In a crimping tool's toggle, a pin joins two link plates to the steel piece between them; the tool has two such joints.

Stack along the pin, from one outer face:
- near link, 1.5 mm, hole 5.1 mm;
- 0.1 mm play;
- middle piece, 5 mm, hole 5.1 mm;
- 0.1 mm play;
- far link, 1.5 mm, hole 4.1 mm.

The joint must turn freely in the near link and the middle piece after assembly, and the pin must not come out. It works in a trough 11 mm wide, centred on the stack, so 1.4 mm is free beyond each outer face. The joint carries 3.3 kN at the tool's proof load, with oil on the pin. 60,000 pins a year are needed.

A plain rivet would clamp the whole stack and stiffen the joint. This one has a shoulder. Its 5 mm shank is 6.7 mm long, exactly near link, middle piece and both gaps, and only the 4 mm tail beyond it is set, in the far link. The riveting force closes on that link alone, and the play remains.

The tail is the weaker section in shear: 1,650 / 12.6 = 131 MPa.

Boron steel 23MnB4 is cold headed from wire. The shank is induction hardened for wear, and the tail is left soft so that it can be riveted without cracking. The head is 6.5 mm across and 1.2 mm high, and the set end 5.5 mm across and 0.8 mm high, so both stay inside the 1.4 mm allowed.

The part in CadQuery (millimetres):

```python
"""Link pin, drawn as riveted. z = 0 is the middle of the stack; the head is up, on the near link."""

import cadquery as cq

RIVET_HEAD_H = 1.2
RIVET_TAIL_D = 4
RIVET_SET_D = 5.5
RIVET_SET_H = 0.8
ROCKER_T = 5
LINK_T = 1.5
SIDE_PLAY = 0.1
LINK_PIN_D = 5
LINK_HEAD_D = 6.5
LINK_Y = (ROCKER_T + LINK_T) / 2 + SIDE_PLAY
LINK_PIN = (LINK_PIN_D, LINK_HEAD_D, LINK_Y + LINK_T / 2, LINK_T)


def turned(profile):
    """A solid about z through the corners (diameter, z)."""
    return (
        cq.Workplane("XZ")
        .polyline([(d / 2, z) for d, z in profile])
        .close()
        .revolve(360, (0, 0, 0), (0, 1, 0))
    )


def shoulder_rivet(d, head_d, seat, sheet):
    spun = [(0, -seat - RIVET_SET_H), (RIVET_SET_D, -seat - RIVET_SET_H), (RIVET_SET_D, -seat)]
    head = [(head_d, seat), (head_d, seat + RIVET_HEAD_H), (0, seat + RIVET_HEAD_H)]
    rivet = turned([*spun, (RIVET_TAIL_D, -seat), (RIVET_TAIL_D, sheet - seat), (d, sheet - seat), (d, seat), *head])
    return rivet.faces("<Z or >Z").edges("%CIRCLE").fillet(RIVET_HEAD_H / 2)


result = shoulder_rivet(*LINK_PIN)
```
